- Closes the nose and roof between a racing quadcopter's side plates, and should read as a shark from the side.
- Datum: middle of the base's top; points are (x forward, z up).
- Plates: 20 mm apart; nose arc of radius 12 about (20, 26.5), then a roof falling rearward at 22.5°. Below the nose, a hollow of radius 12 about (37.7, 8.5) leads down to the foot, whose front is at x 28.8.
- Held by a 4 mm cross pin at (-19.8, 19.4) and a 4 mm square bar at (22.5, 3), with M2 screws from below at y ±2.5.
- Camera: pivot (18.5, 24.5), 19 mm case, its height tapering from 0.5 mm behind the pivot to 13 mm at its front, 3.6 mm ahead; 11 mm lens reaching 10 mm ahead. Free from 15° to 45° up, stopped soon beyond.
- Carries a video transmitter, 18 x 19.6 x 1 mm with a 2.6 mm high shield, 2 W, needing air; and an antenna with a 1.8 mm stem and a plugged lead.
- Nuts and screw ends at x and y ±10 reach z 17.
- Top limit z 55. Crashes; 300 a year.

One piece has to hold the transmitter and antenna, stop the camera and look like a shark. Sintered PA12 forms the hooks, sleeves and socket without tooling, and takes knocks. It is printed on its flank, so fin and hooks lie in the layers.

The wall is 1.8 mm and follows the plates' edge. A round sleeve takes the cross pin. A closed one takes the bar, whose screws clamp its 1 mm floor. The canopy is 19.6 mm wide in the 20 mm gap between the plates. Sintering can leave it 0.3 mm too wide: a canopy of the full 20 mm would then keep the plates off the ends of pin and bar, while this one still has 0.1 mm of play.

The lens window allows the whole tilt: the lens meets its sill at 13°, and an 8 mm wide lug stops the case at 50°. Two hooks hold the transmitter under the roof. Vents 14 mm wide pass through both, so air from the window crosses the shield.

The fin thins from 3 mm to about 1.9 mm and has three openings, which save weight. At the tail, a 2.1 mm socket takes the antenna stem; its side slit admits the lead with its plug on. Pockets clear the nuts.

CAD program (FreeCAD, mm):

```python
"""Canopy. The base's top, z 0 in the brief, is at z = 5 (DECK) here; the standoff is the brief's cross pin."""

import FreeCAD as App
import Part
from FreeCAD import Vector
from math import asin, atan2, cos, hypot, radians, sin

PAD_T = 2
BASE_T = 3
DECK = PAD_T + BASE_T
CAGE_W = 20
NOSE, NOSE_R = (20, 31.5), 12
WAIST, WAIST_R = (37.7, 13.5), 12
ROOF_ANGLE, ROOF_L, TAIL_R = 22.5, 39.5, 3.3
FOOT_X = 22.5
FOOT_OUT = 28.8
FOOT_SCREW_Y = 2.5  # the bar's two screws, either side of the centre line
BAR = 4
STANDOFF_D = 4
SLEEVE_WALL, SLEEVE_PLAY, SLEEVE_HOLE = 1, 0.4, 2.6  # the bar runs in a closed sleeve, whose floor its screws clamp
BAR_Z = DECK + SLEEVE_WALL + BAR / 2
SLEEVE_W, SLEEVE_TOP = BAR + SLEEVE_PLAY + 2 * SLEEVE_WALL, BAR_Z + BAR / 2 + SLEEVE_PLAY + SLEEVE_WALL
CANOPY_WALL, WINDOW_R = 1.8, 0.8
WINDOW_ANGLE, WINDOW_SIDE = 28, [(0, -8.2), (3.3, -6.3), (5.8, -2), (6.4, 2), (5.4, 5.6), (3, 7.4), (0, 7.8)]  # across and up
FIN_T, FIN_TIP_T, FIN_H, FIN_ROOT_R = 3, 1.8, 25, 3
FIN_BACK = [(19, 43.2), (14, 43.6), (9, 45.6), (3.5, 48.4), (-2, 50.8), (-9, 52.7), (-15, 53.1), (-21, 52.1), (-26.5, 50.3)]
FIN_TRAIL = [(-26.5, 49.8), (-22, 49.5), (-18, 48.1), (-15.3, 45.2), (-14.1, 41), (-14.2, 37), (-15.5, 33), (-19, 28)]
FIN_OPENINGS = [  # corner, middle of the arc, corner, ...
    [(-17.5, 50.3), (-15.7, 48.7), (-14.3, 46.8), (-6, 46), (2.2, 44.2), (0.3, 47), (-2.5, 48.9), (-10, 50.8)],
    [(-11, 43.9), (-9.3, 40), (-8.6, 35.3), (-5.5, 36.4), (-2.4, 37.8), (-6, 41.7)],
    [(-3, 43.2), (-1.2, 41.4), (0, 39.2), (2, 40), (4, 41), (0.6, 42.4)]]
ANTENNA_ANGLE, ANTENNA_SEAT, ANTENNA_DROP = 139, 4, 4  # seat and axis, from the standoff
SOCKET_D, SOCKET_L, SOCKET_BORE, SOCKET_SLIT = 6.4, 6.5, 2.1, 1.4  # the coaxial lead enters by the slit, plug and all; the stem follows, in hot-melt glue
VTX_L = 18
VTX_T = 1
VTX_AT = 24
VTX_DROP = 8
VTX_LIP = 1
HOOK_WALL = 1.3
HOOK_PLAY = 0.15
VENT_WIDTH, VENT_SILL = 14, 1  # both hooks are open above the board, so that air from the lens window sweeps the shield
NUT_ROOM_D, NUT_ROOM_Z = 6.4, 22.6  # the rear hook clears the stack's nuts
PIVOT = (18.5, 29.5)
TILT_RANGE = (13, 50)
STOP_W, STOP_H = 8, 2
CAMERA_W = 19
CAMERA_TAPER = -0.5
CAMERA_FRONT = 3.6
CAMERA_FACE_H = 13
ROTORS = [("front right", 1, -1, 1, 75), ("rear right", -1, -1, -1, 95), ("rear left", -1, 1, 1, 219), ("front left", 1, 1, -1, 348)]
STACK = 20
CORNERS = [(sx, sy) for _, sx, sy, _, _ in ROTORS]
STACK_HOLES = [(sx * STACK / 2, sy * STACK / 2) for sx, sy in CORNERS]
XZ = App.Placement(Vector(0, 0, 0), App.Rotation(Vector(1, 0, 0), 90))


def polar(centre, length, angle):
    return centre[0] + length * cos(radians(angle)), centre[1] + length * sin(radians(angle))


def roof(back, down):
    """A point of the cage: back along the roof from the nose, and down from it."""
    return polar(polar(NOSE, NOSE_R - down, ROOF_ANGLE + 90), -back, ROOF_ANGLE)


TAIL = roof(ROOF_L, TAIL_R)
ANTENNA_FOOT = polar(polar(TAIL, ANTENNA_SEAT, ANTENNA_ANGLE), ANTENNA_DROP, ANTENNA_ANGLE + 90)


def outline(*rounds):
    """The face inside a line drawn anticlockwise round circles (x, y, r): r < 0 is a hollow, r = 0 a corner."""
    runs = []
    for (*a, ra), (*b, rb) in zip(rounds, rounds[1:] + rounds[:1]):
        a, b = Vector(*a), Vector(*b)
        heading = atan2((b - a).y, (b - a).x) + asin((ra - rb) / (b - a).Length)
        out = Vector(sin(heading), -cos(heading), 0)
        runs.append((a + out * ra, b + out * rb, out))
    edges = []
    for (start, end, out), (following, _, turned), (x, y, r) in zip(runs, runs[1:] + runs[:1], rounds[1:] + rounds[:1]):
        edges.append(Part.LineSegment(start, end).toShape())
        if r:
            middle = Vector(x, y, 0) + (out + turned).normalize() * r
            edges.append(Part.Arc(end, middle, following).toShape())
    return Part.Face(Part.Wire(edges))


def spline(points, periodic=False):
    curve = Part.BSplineCurve()
    curve.interpolate(Points=[Vector(x, y, 0) for x, y in points], PeriodicFlag=periodic)
    return curve.toShape()


def side_plane(point, angle):
    """A plane through a point (x, z) of the craft's middle, facing that angle above the nose; its x is the craft's y."""
    c, s = cos(radians(angle)), sin(radians(angle))
    return App.Placement(Vector(point[0], 0, point[1]), App.Rotation(Vector(0, 1, 0), Vector(-s, 0, c), Vector(c, 0, s), "ZXY"))


def prism(face, plane, start, end):
    """A face drawn in XY, put on a plane and extruded from start to end along its normal."""
    solid = face.translated(Vector(0, 0, start)).extrude(Vector(0, 0, end - start))
    return solid.transformed(plane.toMatrix())


def make_fin():
    root = [FIN_TRAIL[-1], roof(ROOF_L - 2, CANOPY_WALL / 2), roof(0, CANOPY_WALL / 2), FIN_BACK[0]]
    edges = [spline(FIN_BACK),
             Part.LineSegment(Vector(*FIN_BACK[-1]), Vector(*FIN_TRAIL[0])).toShape(),
             spline(FIN_TRAIL)]
    edges += Part.makePolygon([Vector(*p) for p in root]).Edges
    fin = prism(Part.Face(Part.Wire(edges)), XZ, -CAGE_W / 2, CAGE_W / 2)
    for opening in FIN_OPENINGS:
        points = [Vector(*p) for p in opening]
        arcs = [Part.Arc(points[k], points[k + 1], points[(k + 2) % len(points)]).toShape() for k in range(0, len(points), 2)]
        fin = fin.cut(prism(Part.Face(Part.Wire(arcs)), XZ, -CAGE_W, CAGE_W))
    flank = [(FIN_T / 2 + FIN_ROOT_R, -CANOPY_WALL, 0), (FIN_T / 2 + FIN_ROOT_R, -0.2, 0), (FIN_T / 2 + FIN_ROOT_R + 0.4, FIN_ROOT_R + 0.3, -FIN_ROOT_R - 0.4), (FIN_TIP_T / 2, FIN_H, 0)]
    section = outline(*flank, *[(-x, y, r) for x, y, r in reversed(flank)])
    reach = ROOF_L + FIN_H
    return fin.common(prism(section, side_plane(roof(0, 0), ROOF_ANGLE), -reach, reach)).removeSplitter()


def sleeve_outline(x):
    """The closed sleeve of the foot bar at x, as (x, z)."""
    half = SLEEVE_W / 2
    return outline((x - half, DECK, 0), (x + half, DECK, 0), (x + half - SLEEVE_WALL, SLEEVE_TOP - SLEEVE_WALL, SLEEVE_WALL),
                   (x - half + SLEEVE_WALL, SLEEVE_TOP - SLEEVE_WALL, SLEEVE_WALL))


def bar_room(x):
    """The way of a foot bar through its sleeve, and of its screws through the floor."""
    side, floor = BAR + SLEEVE_PLAY, DECK + SLEEVE_WALL
    room = Part.makeBox(side, 2 * CAGE_W, side, Vector(x - side / 2, -CAGE_W, floor))
    screws = [Part.makeCylinder(SLEEVE_HOLE / 2, DECK, Vector(x, y, floor - DECK)) for y in (FOOT_SCREW_Y, -FOOT_SCREW_Y)]
    return room.multiFuse(screws)


def tilt_stop():
    """The lug behind the nose that the sloping underside of the camera meets at full tilt, as (x, z)."""
    place = App.Placement(Vector(*PIVOT), App.Rotation(Vector(0, 0, 1), TILT_RANGE[1]))
    heel, toe = [place.multVec(Vector(x, -height / 2, 0)) for x, height in ((CAMERA_TAPER, CAMERA_W), (CAMERA_FRONT, CAMERA_FACE_H))]
    top, wall = heel + (toe - heel).normalize() * STOP_H, FOOT_OUT - CANOPY_WALL / 2
    return outline((heel.x, heel.y, 0), (wall - CANOPY_WALL, heel.y - STOP_H, 0), (wall + CANOPY_WALL / 2, top.y, 0), (top.x, top.y, 0))


def on_window_rim(edge):
    """Whether an edge is the window's, on the outside of the nose."""
    return all(abs(p.y) < CAGE_W / 2 - 2 and abs(hypot(p.x - NOSE[0], p.z - NOSE[1]) - NOSE_R) < 0.1 for p in edge.discretize(9))


def make_canopy():
    width = CAGE_W - SLEEVE_PLAY  # even sintered too wide, it lets the plates seat on pin and bar
    wall = outline((FOOT_OUT, DECK, 0), (*WAIST, -WAIST_R), (*NOSE, NOSE_R), (*roof(ROOF_L, 0), 0), (*roof(ROOF_L, CANOPY_WALL), 0),
                   (*NOSE, CANOPY_WALL - NOSE_R), (*WAIST, WAIST_R + CANOPY_WALL), (FOOT_X + BAR / 2, DECK, 0))
    canopy = prism(wall, XZ, -width / 2, width / 2)

    # sleeve on the standoff, turned so that its seam is inside the roof
    sleeve = Part.makeCylinder(TAIL_R, width, Vector(TAIL[0], -width / 2, TAIL[1]), Vector(0, 1, 0))
    sleeve = sleeve.rotated(Vector(TAIL[0], 0, TAIL[1]), Vector(0, -1, 0), ROOF_ANGLE + 60)
    foot = prism(sleeve_outline(FOOT_X), XZ, -width / 2, width / 2)

    # hooks for the video transmitter
    board = XZ * App.Placement(Vector(*roof(VTX_AT, VTX_DROP)), App.Rotation(Vector(0, 0, 1), ROOF_ANGLE))
    hook_l, hook_h = HOOK_WALL + VTX_LIP + 2 * HOOK_PLAY, VTX_DROP + HOOK_WALL - CANOPY_WALL / 2
    hooks = []
    for s in (1, -1):
        x = s * (VTX_L + HOOK_WALL - VTX_LIP) / 2
        hook = Part.makeBox(hook_l, hook_h, width, Vector(x - hook_l / 2, -HOOK_WALL, -width / 2))
        hooks.append(hook.transformed(board.toMatrix()))
    slot = Part.makeBox(VTX_L + 2 * HOOK_PLAY, VTX_T + 2 * HOOK_PLAY, CAGE_W, Vector(-VTX_L / 2 - HOOK_PLAY, -HOOK_PLAY, -CAGE_W / 2))
    canopy = canopy.multiFuse([sleeve, foot] + hooks).removeSplitter()
    canopy = canopy.cut(slot.transformed(board.toMatrix())).removeSplitter()

    window = spline(WINDOW_SIDE + [(-y, z) for y, z in reversed(WINDOW_SIDE[1:-1])], periodic=True)
    canopy = canopy.cut(prism(Part.Face(Part.Wire([window])), side_plane(NOSE, WINDOW_ANGLE), 0, NOSE_R + 1))
    canopy = canopy.makeFillet(WINDOW_R, [e for e in canopy.Edges if on_window_rim(e)])

    # vents through both hooks
    vent_h = VTX_DROP - CANOPY_WALL - VTX_T - HOOK_PLAY - VENT_SILL
    reach = VTX_L / 2 + HOOK_WALL + 2 * HOOK_PLAY
    vent = Part.makeBox(VENT_WIDTH, vent_h, 2 * reach, Vector(-VENT_WIDTH / 2, -vent_h, -reach))
    canopy = canopy.cut(vent.transformed(side_plane(roof(VTX_AT, CANOPY_WALL), ROOF_ANGLE).toMatrix())).removeSplitter()

    canopy = canopy.fuse(prism(tilt_stop(), XZ, -STOP_W / 2, STOP_W / 2)).removeSplitter()
    for x, y in STACK_HOLES:
        canopy = canopy.cut(Part.makeCylinder(NUT_ROOM_D / 2, NUT_ROOM_Z, Vector(x, y, 0)))
    canopy = canopy.fuse(make_fin()).removeSplitter()

    # antenna socket, its x towards the slit
    place = side_plane(ANTENNA_FOOT, ANTENNA_ANGLE) * App.Placement(Vector(0, 0, 0), App.Rotation(Vector(0, 0, 1), 90))
    socket = Part.makeCylinder(SOCKET_D / 2, SOCKET_L, Vector(0, 0, -SOCKET_L))
    bore = Part.makeCylinder(SOCKET_BORE / 2, SOCKET_L + 1, Vector(0, 0, -SOCKET_L - 1))
    slit = Part.makeBox(SOCKET_D, SOCKET_SLIT, SOCKET_L, Vector(0, -SOCKET_SLIT / 2, -SOCKET_L))
    canopy = canopy.fuse(socket.transformed(place.toMatrix())).removeSplitter()
    canopy = canopy.cut(bore.transformed(place.toMatrix()))
    canopy = canopy.cut(slit.transformed(place.toMatrix()))

    canopy = canopy.cut(Part.makeCylinder((STANDOFF_D + SLEEVE_PLAY) / 2, 2 * CAGE_W, Vector(TAIL[0], -CAGE_W, TAIL[1]), Vector(0, 1, 0)))
    return canopy.cut(bar_room(FOOT_X)).removeSplitter()


result = make_canopy()
Part.show(result)
```
